In a 10:1 planetary gearbox for a rack drive, this part carries three planets and delivers their torque to a pinion. Stations are in mm from the outer end of the rear bearing's seat.

- Tapered bearing cones: bore 25 at 0 to 15, bore 40 at 53 to 68, each against a shoulder on the planets' side.
- Planets: 29.4 across and 17.2 wide, with a thrust washer standing 0.3 out of each face, axes 18.1 from the centre, in a space from 20 to 38. Their pins are 10 × 32 and enter from the rear.
- A sun shaft up to 10 thick enters from the rear and ends at 38.6.
- Shaft seal on diameter 38, at 71.5 to 78.5.
- Pinion seat: diameter 22 from a shoulder at 81 to 117, key 6 × 28 centred at 101.5, M8 screw in the end. A 6 mm spacer, its bore chamfered 1 mm, lies between the shoulder and the pinion.
- Room between the bearings: diameter 62.5.
- Peak load: 134 N m, with 4,200 N tangential, 1,560 N radial and 740 N axial at the pinion's middle, 102.5.
- 3,000 a year, running in oil.

The worst section is the shoulder at 81. The pinion's forces act 21.5 mm beyond it and bend it with about 107 N m, which is 108 MPa on a 21.6 mm section, plus 68 MPa of torsion. I therefore make cage and shaft in one piece of 42CrMo4, and give that corner an undercut of radius 1.2, only 0.2 deep.

The part is turned, then three windows are milled into a 60 mm cage. They are 35 wide. Their 4 mm corner radii start 13.5 from the middle and rise less than 0.2 at the planets' tips, and the thrust washers hold the planets 0.3 off the cheeks, so the two stay clear. The metal left between them ties the two cheeks together, and each pin is held at both ends.

The pin holes are reamed 9.98 from the rear and stop at 47.2, which gives the pins a stop. They begin 13.1 from the axis, just outside the 25 mm seat, so the rear bearing's ring covers part of each mouth and keeps the pin in. A blind 16 mm bore takes the sun. The bearing seats are ground, with run-out grooves at their shoulders.

The part in OpenSCAD (millimetres):

```openscad
// Planet carrier. Planet carrier and output shaft in one piece; its rear end is z = 0.

$fn = 96;
eps = 0.01;

LEAD_IN = 0.5;
TAPER_TIGHT = 0.03;
RELIEF_W = 1.5;  // run-out beside a ground shoulder
RELIEF_DEPTH = 0.3;
DRILL_POINT = 140;
PITCH = 1.25;  // M8
CORE = 6.8;
BLOCK_T = 45;
COVER_T = 14;
HOUSING_Z = BLOCK_T + COVER_T;
HOUSING_FACE = 66;
FACE_Z = HOUSING_Z + HOUSING_FACE;
PLANETS = 3;
ORBIT_R = 18.1;
GEAR_Z = 84;
GEAR_W = 18;
NEEDLES = [10, 13, 16];  // K 10 x 13 x 16
PIN_D = NEEDLES[0];
PIN_L = 32;
PIN_FIT = 0.02;
PIN_MOUTH_D = 10.8;
CAGE_D = 60;
WINDOW_W = 35;
WINDOW_R = 4;
CARRIER_BORE_D = 16;
REAR_TAPER = [25, 47, 15, 11.5];  // 32005 X: bore, outside, width, width of the cup
CARRIER_Z = 64;
FRONT_TAPER = [40, 62, 15, 12];  // 32908
FRONT_TAPER_Z = 117;
OUTPUT_SEAL = [38, 62, 7];
SHOULDER_Z = FACE_Z + 20;
OUTPUT_D = 22;
OUTPUT_L = 36;
OUTPUT_THREAD = 19;
OUTPUT_KEY = [6, 3.5, 28];  // width, depth, length
OUTPUT_KEY_Z = 165.5;
OUTPUT_SEAT_D = OUTPUT_D + 0.01;
// DIN 509 form E at the shoulder, where the rack bends the shaft most
UNDERCUT_R = 1.2;
UNDERCUT_DEPTH = 0.2;
UNDERCUT_W = 2.5;
UNDERCUT_RAMP = 15;

function point_length(d) = d / 2 / tan(DRILL_POINT / 2);

function drill_depth(thread) = thread + 3 * PITCH;

function reverse(points) = [for (i = [len(points) - 1 : -1 : 0]) points[i]];

// A seat that starts with a lead-in at z0 and runs to z1.
function journal(d, z0, z1) = [
    [d / 2 - LEAD_IN, z0],
    [d / 2, z0 + sign(z1 - z0) * LEAD_IN],
    [d / 2, z1]
];

CARRIER_L = SHOULDER_Z + OUTPUT_L - CARRIER_Z;
CAGE_START = REAR_TAPER[2];
CAGE_END = FRONT_TAPER_Z - CARRIER_Z;
CARRIER_SHOULDER = SHOULDER_Z - CARRIER_Z;
UNDERCUT_RUN = 1 / tan(UNDERCUT_RAMP);

// The undercut's ramp, floor and root radius, down to the shoulder.
CARRIER_UNDERCUT = concat(
    [[OUTPUT_D / 2 - UNDERCUT_DEPTH,
      CARRIER_SHOULDER + UNDERCUT_W - UNDERCUT_DEPTH * UNDERCUT_RUN]],
    [for (i = [0 : 12])
        let (a = 180 + i * 90 / 12)
        [OUTPUT_D / 2 - UNDERCUT_DEPTH + UNDERCUT_R * (1 + cos(a)),
         CARRIER_SHOULDER + UNDERCUT_R * (1 + sin(a))]]
);
CARRIER_FRONT = concat(
    journal(OUTPUT_SEAT_D, CARRIER_L,
            CARRIER_SHOULDER + UNDERCUT_W + (OUTPUT_SEAT_D - OUTPUT_D) / 2 * UNDERCUT_RUN),
    CARRIER_UNDERCUT,
    journal(OUTPUT_SEAL[0], CARRIER_SHOULDER, CAGE_END + FRONT_TAPER[2] + 1),
    journal(FRONT_TAPER[0] + TAPER_TIGHT, CAGE_END + FRONT_TAPER[2] + 1, CAGE_END),
    [[CAGE_D / 2 - LEAD_IN, CAGE_END]]
);
CARRIER_REAR = concat(
    journal(REAR_TAPER[0] + TAPER_TIGHT, 0, CAGE_START),
    journal(CAGE_D, CAGE_START, CAGE_END - LEAD_IN)
);
CARRIER_RELIEFS = [[REAR_TAPER[0], CAGE_START - RELIEF_W], [FRONT_TAPER[0], CAGE_END]];
CARRIER_BORE_L = GEAR_Z + GEAR_W + 2 - CARRIER_Z;
WINDOW_MID = GEAR_Z + GEAR_W / 2 - CARRIER_Z;
WINDOW_FLOOR = 2;
PIN_HOLE_L = PIN_L + 0.2;
WINDOW_LEAD = [
    for (c = [[-1, 0.3], [-1, -1], [1, -1], [1, 0.3]])
        [CAGE_D / 2 + c[1], WINDOW_MID + c[0] * (GEAR_W / 2 + LEAD_IN + c[1])]
];

// The section of a ring or a groove between two diameters.
module band(d0, d1, z, width) {
    translate([d0 / 2, z]) square([(d1 - d0) / 2, width]);
}

// Half the section of a blind tapped hole that runs down from z = 0,
// with its core hole and the drill's point.
module tapped_hole(size, thread) {
    deep = drill_depth(thread);
    polygon([
        [0, eps], [size / 2, eps], [size / 2, -thread], [CORE / 2, -thread],
        [CORE / 2, -deep], [0, -deep - point_length(CORE)]
    ]);
}

// Half the section of the carrier, to revolve about z.
module carrier_section() {
    difference() {
        polygon(concat([[0, 0]], CARRIER_REAR, reverse(CARRIER_FRONT), [[0, CARRIER_L]]));
        for (c = CARRIER_RELIEFS)
            band(c[0] - 2 * RELIEF_DEPTH, c[0] + 1, c[1], RELIEF_W);
        polygon([
            [0, -eps], [CARRIER_BORE_D / 2, -eps], [CARRIER_BORE_D / 2, CARRIER_BORE_L],
            [0, CARRIER_BORE_L + point_length(CARRIER_BORE_D)]
        ]);
        polygon(WINDOW_LEAD);  // a band whose flanks lead the planets into their windows
        translate([0, CARRIER_L]) tapped_hole(8, OUTPUT_THREAD);
    }
}

module window() {
    translate([WINDOW_FLOOR, 0, WINDOW_MID])
        rotate([90, 0, 90])
            linear_extrude(CAGE_D / 2)
                offset(r = WINDOW_R)
                    square([WINDOW_W - 2 * WINDOW_R, GEAR_W - 2 * WINDOW_R], center = true);
}

module pin_hole() {
    mouth = point_length(PIN_MOUTH_D);
    translate([ORBIT_R, 0, CAGE_START - eps]) {
        cylinder(d = PIN_D - PIN_FIT, h = PIN_HOLE_L + eps);
        cylinder(r1 = PIN_MOUTH_D / 2 * (mouth + eps) / mouth, r2 = 0, h = mouth + eps);
    }
}

// A round-ended keyway on the +x side of a shaft.
module keyway(key, shaft_d, z) {
    translate([shaft_d / 2 - key[1], 0, z])
        rotate([90, 0, 90])
            linear_extrude(key[1])
                hull()
                    for (side = [-1, 1])
                        translate([0, side * (key[2] - key[0]) / 2]) circle(d = key[0]);
}

difference() {
    rotate_extrude($fn = 192) carrier_section();
    for (k = [0 : PLANETS - 1])
        rotate([0, 0, k * 360 / PLANETS]) {
            window();
            pin_hole();
        }
    keyway(OUTPUT_KEY, OUTPUT_D, OUTPUT_KEY_Z - CARRIER_Z);
}
```
